Design the top plate of a launch-lock post on a satellite. Two posts hold a folded 80 kg antenna, and each has one such plate: four a year.

Measure from the post's axis. Below the plate stands the post, a 6061 tube of 70 × 3 mm. A lock sits on top: its flange is 70 mm across and 8 mm thick, with six M5 × 16 screws on a 58 mm circle, and its 40 mm round body hangs 70 mm down into the post.

A slanted brace, a 40 mm tube, also ends on the underside. It rises at 34 degrees to the plate, and its axis meets the plate 80 mm from the post's. On one of the posts a 30 mm tube comes in as well, at 49 degrees and 58 mm out, 120 degrees round from the brace.

At launch the lock's seat, 16 mm above the plate, takes 2.4 kN in any direction.

The brace sets the size. Cut flat at 34 degrees, a 40 mm tube leaves an oval 40 / sin 34° = 72 mm long, so it covers the plate from 44 to 116 mm from the post's axis. A disc of 250 mm leaves 9 mm outside that for the weld, and there are 9 mm between the brace and the post. The thinner tube covers 38 to 78 mm and needs nothing more. A full disc suits either post, whichever way the tubes come in.

I cut it by laser from 10 mm plate of 6061-T6, which welds to the tubes. The lock's screws reach 8 mm below its flange, so they engage 8 mm of M5 thread and don't come out underneath. The six holes are tapped on the 58 mm circle. The middle hole is 40.6 mm, 0.3 mm clear of the lock's body all round.

CAD program (CadQuery, mm):

```python
"""Round cap. Wide enough for the braces to end under it."""

import cadquery as cq

PLATE_T = 10
BOLTS = 6
LOCK_D = 40
LOCK_PCD = 58
ROUND_CAP_D = 250

result = (
    cq.Workplane("XY")
    .circle(ROUND_CAP_D / 2)
    .circle((LOCK_D + 0.6) / 2)
    .polarArray(LOCK_PCD / 2, 0, 360, BOLTS)
    .circle(5 / 2)
    .extrude(PLATE_T)
)
```
